A sheet steel box on a robot's elbow, 148 x 188 mm outside, holds valves and electronics and is open at the top; this part closes it against coolant mist and drips, to IP54, and comes off for service. In each of the two 148 mm walls, 12 mm off centre toward the front, is an M4 thread 6 mm below the rim, and conduit collars stand out from the walls from 14.5 mm below the rim downward. The yearly number is 300, with no press tools.

Drips run off best if the lid reaches down outside the walls, so it is a shallow tray turned upside down. Like any such tray it can be cut and bent from one sheet: DC01 steel, 1.5 mm, its corners welded and then powder coated.

Outside it measures 152 x 191.8 mm, which leaves 0.5 and 0.4 mm to the box on each side. It is 14.5 mm deep. A 3 mm foam strip glued inside is squeezed to 2 mm on the rim, so the lips end 11 mm below the rim, 3.5 mm above the conduit collars.

One 4.5 mm hole in each end lip, 9.5 mm below the top face, takes a screw from the side. No hole then goes through the top, where coolant would stand. The lid has to be pressed down on the foam while the screws go in.

The part in CadQuery (millimetres):

```python
"""Top lid, drawn upside down: z = 0 is its top face, the lips point up, and +x is the front."""

import cadquery as cq

FOAM_SQUEEZED = 2
CLEARANCE = {3: 3.4, 4: 4.5, 5: 5.5, 6: 6.6, 8: 9, 10: 11, 14: 15.5, 16: 18}

# top box
TOP_W, TOP_D, TOP_H = 148, 188, 118
TOP_T = 1.5
TOP_R = 1.5
TOP_LIP = 13
LID_SCREW = (12, TOP_H - 6)

NEAR = "XZ"  # x and z as they are; its levels run toward the viewer
ALONG = "YZ"  # y and z as they are; its levels run along x


def bent(plane, w, h, t, r):
    """The section of a strip that is bent square into a channel, w x h outside, with inner radius r."""
    half, outer = w / 2, r + t
    return (
        cq.Workplane(plane)
        .moveTo(-half, h)
        .lineTo(-half, outer)
        .tangentArcPoint((outer, -outer))
        .lineTo(half - outer, 0)
        .tangentArcPoint((outer, outer))
        .lineTo(half, h)
        .lineTo(half - t, h)
        .lineTo(half - t, outer)
        .tangentArcPoint((-r, -r))
        .lineTo(-half + outer, t)
        .tangentArcPoint((-r, r))
        .lineTo(-half + t, h)
        .close()
    )


CORNER_GAP = 0.2  # at the corners of box and lid; the maker welds these seams and their reliefs shut before coating


def tray(w, d, h):
    """A floor on z = 0 with four walls bent up, w x d x h outside."""
    t, r = TOP_T, TOP_R
    body = cq.Workplane("XY")
    for plane, across, along in ((NEAR, w, d), (ALONG, d, w)):
        half = (across - t) / 2
        channel = bent(plane, across, h, t, r).extrude(along / 2 - t - r, both=True)
        body = body.union(channel) if body.solids().size() else channel
        for side in (1, -1):
            wall = (
                cq.Workplane(plane)
                .center(side * half, (h + t + r + 1) / 2)
                .rect(t, h - t - r - 1)
                .extrude(along / 2 - t - CORNER_GAP, both=True)
            )
            body = body.union(wall)
    return body


LID_W = TOP_W + 2 * TOP_T + 1
LID_D = TOP_D + 2 * TOP_T + 0.8
LID_H = TOP_LIP + TOP_T
LID_TOP = TOP_H + FOAM_SQUEEZED + TOP_T
LID_HOLE = (LID_SCREW[0], LID_TOP - LID_SCREW[1])

screw_holes = (
    cq.Workplane(NEAR)
    .center(*LID_HOLE)
    .circle(CLEARANCE[4] / 2)
    .extrude(LID_D, both=True)
)
lid = tray(LID_W, LID_D, LID_H).cut(screw_holes)

result = lid
```
